This part closes all 96 round wells of a polypropylene deep-well plate, each separately, and lets a 0.72 mm needle through up to 1 mm off a well's centre, after which the hole must close; 200,000 are needed a year, with no trimming. From the plate's back left corner, A1 lies 14.38 mm to the right and 11.24 mm forward, with 12 columns and 8 rows at 9 mm pitch, centres up to 0.35 mm off, bores of 6.9 to 7.1 mm and flat rims; the part must stay inside the 127.76 x 85.48 mm footprint and within 2 mm above the rims. Trapped air pushes out with 1 N per well, removal by one hand may take 25 N, the column 1 end must be recognisable, and the part meets water, alcohols, acetonitrile and DMSO, -80 °C on the plate and 121 °C steam off it.

Steam, deep cold and a hole that must close point to silicone rubber. Liquid injection moulding forms it in one shot, with a valve gate shutting on a small edge pad so that nothing needs trimming.

A limp 1.2 mm sheet carries 96 hollow plugs and peels off column by column, so only eight plugs resist at once. Each plug has a rounded nose, 5.4 mm across its flat end, to find a displaced well, then a 10 degree cone up to a 7.3 mm band, still 0.2 mm oversize in a 7.1 mm bore at room temperature. The freezer sets that size: over 100 degrees of cooling the band shrinks by about 0.22 mm and the bore by 0.07 mm, so a 7.25 mm band, only 0.15 mm oversize, would lose all its squeeze in the largest bore at -80 °C. The 7.3 mm band keeps about 0.05 mm there; if grip grows with squeeze from 1.75 N per plug at 0.25 mm, eight plugs in 6.9 mm bores then resist with 8 x 1.75 x 0.40 / 0.25 = 22 N, within the 25 N allowed. Above the band the plug narrows to about 7 mm, which limits friction and holds the mat in the pocket half while the core pins draw.

The needle enters a 4.6 mm cavity and meets only a 0.6 mm floor, set below the band so that the hollow wall takes the squeeze. A notch leaves two peel tabs at the column 12 end; cut corners mark column 1.

The model, in CadQuery:

```python
"""Sealing mat. Lies on its plug ends at z = 0, with the middle of the array on the z axis."""

import cadquery as cq
from math import cos, radians, sin, tan

PITCH = 9
COLUMNS, ROWS = 12, 8
LENGTH, WIDTH = 123, 80.5
SHEET = 1.2  # thickness
KEY_CHAMFER = 7  # marks the A1 and H1 corners
NOTCH_LENGTH, NOTCH_DEPTH = 37, 4.5  # leaves a peel tab on either side
CORNER_R = 1.5
ROOT_D = 7
BAND_D = 7.3  # sealing band, 0.3 tight in the well, so that the widest bore stays closed at -80 °C
PLUG_LENGTH = 4
REVERSE_TAPER = 4  # degrees, so that the band grips below the well's rim
LEAD_LENGTH = 1.5  # puts the band on the hollow wall, above the septum
LEAD_ANGLE = 10  # degrees, so that dry rubber slides over the well's rim
NOSE_R = 0.8  # finds a well that lies off its place
ROOT_CHAMFER = 0.2  # eases the corner between plug and sheet
MOUTH_D = 4.6
STEP_DEPTH, STEP_WIDTH = 3.6, 0.1  # the ring above the floor
FLOOR = 0.6  # the septum's thickness
FLOOR_R = 0.4  # keeps the floor from tearing off the wall
DRAFT = 1  # degrees
PAD_D = 4
PAD_Y = WIDTH / 2 + 0.5
PAD_HEIGHT = 0.3
FIELD_LENGTH, FIELD_WIDTH, FIELD_R = 10.5, 2, 0.6
FIELD_X = 57
FIELD_HEIGHT = 0.1
TOP = PLUG_LENGTH + SHEET
MID_SHEET = TOP - SHEET / 2
A1_Y = (ROWS - 1) * PITCH / 2


def plug_form():
    """One plug, solid: rounded nose, lead-in cone, sealing band, reverse taper and root."""
    taper = radians(REVERSE_TAPER)
    band_top = PLUG_LENGTH - (BAND_D - ROOT_D) / 2 / tan(taper)
    nose = (BAND_D / 2 - LEAD_LENGTH * tan(radians(LEAD_ANGLE)), 0)
    return (
        cq.Workplane("XZ")
        .polyline([
            (0, 0),
            nose,
            (BAND_D / 2, LEAD_LENGTH),
            (BAND_D / 2, band_top),
            (ROOT_D / 2 + ROOT_CHAMFER * sin(taper), PLUG_LENGTH - ROOT_CHAMFER * cos(taper)),
            (ROOT_D / 2 + ROOT_CHAMFER, PLUG_LENGTH),
            (ROOT_D / 2 + 2 * ROOT_CHAMFER, PLUG_LENGTH),
            (0, MID_SHEET),
        ])
        .close()
        .revolve(360, (0, 0, 0), (0, 1, 0))
        .faces("<Z").edges().fillet(NOSE_R)
    )


def cavity_form():
    """The stepped hollow that leads a needle down to the plug's floor."""
    lean, step_z = tan(radians(DRAFT)), TOP - STEP_DEPTH
    step_r = MOUTH_D / 2 - STEP_DEPTH * lean
    floor_edge = (step_r - STEP_WIDTH - (step_z - FLOOR) * lean, FLOOR)
    return (
        cq.Workplane("XZ")
        .polyline([
            (0, FLOOR),
            floor_edge,
            (step_r - STEP_WIDTH, step_z),
            (step_r, step_z),
            (MOUTH_D / 2, TOP),
            (0, TOP),
        ])
        .close()
        .revolve(360, (0, 0, 0), (0, 1, 0))
        .faces("<Z").edges().fillet(FLOOR_R)
    )


def array(form):
    """The form at every well."""
    shape = form.val()
    return (
        cq.Workplane("XY")
        .rarray(PITCH, PITCH, COLUMNS, ROWS)
        .eachpoint(lambda loc: shape.moved(loc))
    )


notch = (
    cq.Workplane("XY", origin=(LENGTH / 2, 0, PLUG_LENGTH))
    .rect(2 * NOTCH_DEPTH, NOTCH_LENGTH)
    .extrude(SHEET)
)
sheet = (
    cq.Workplane("XY", origin=(0, 0, PLUG_LENGTH))
    .rect(LENGTH, WIDTH)
    .extrude(SHEET)
    .edges("|Z and <X").chamfer(KEY_CHAMFER)
    .cut(notch)
    .edges("|Z").fillet(CORNER_R)
)
pad = (
    cq.Workplane("XY", origin=(0, PAD_Y, TOP))
    .circle(PAD_D / 2)
    .extrude(PAD_HEIGHT)
    .intersect(cq.Workplane("XY").box(LENGTH, WIDTH, 4 * TOP))
)
field = (
    cq.Workplane("XY", origin=(FIELD_X, -A1_Y, TOP))
    .rect(FIELD_WIDTH, FIELD_LENGTH)
    .extrude(FIELD_HEIGHT)
    .edges("|Z").fillet(FIELD_R)
)

result = (
    sheet
    .union(pad)
    .union(field)
    .union(array(plug_form()))
    .cut(array(cavity_form()))
)
```
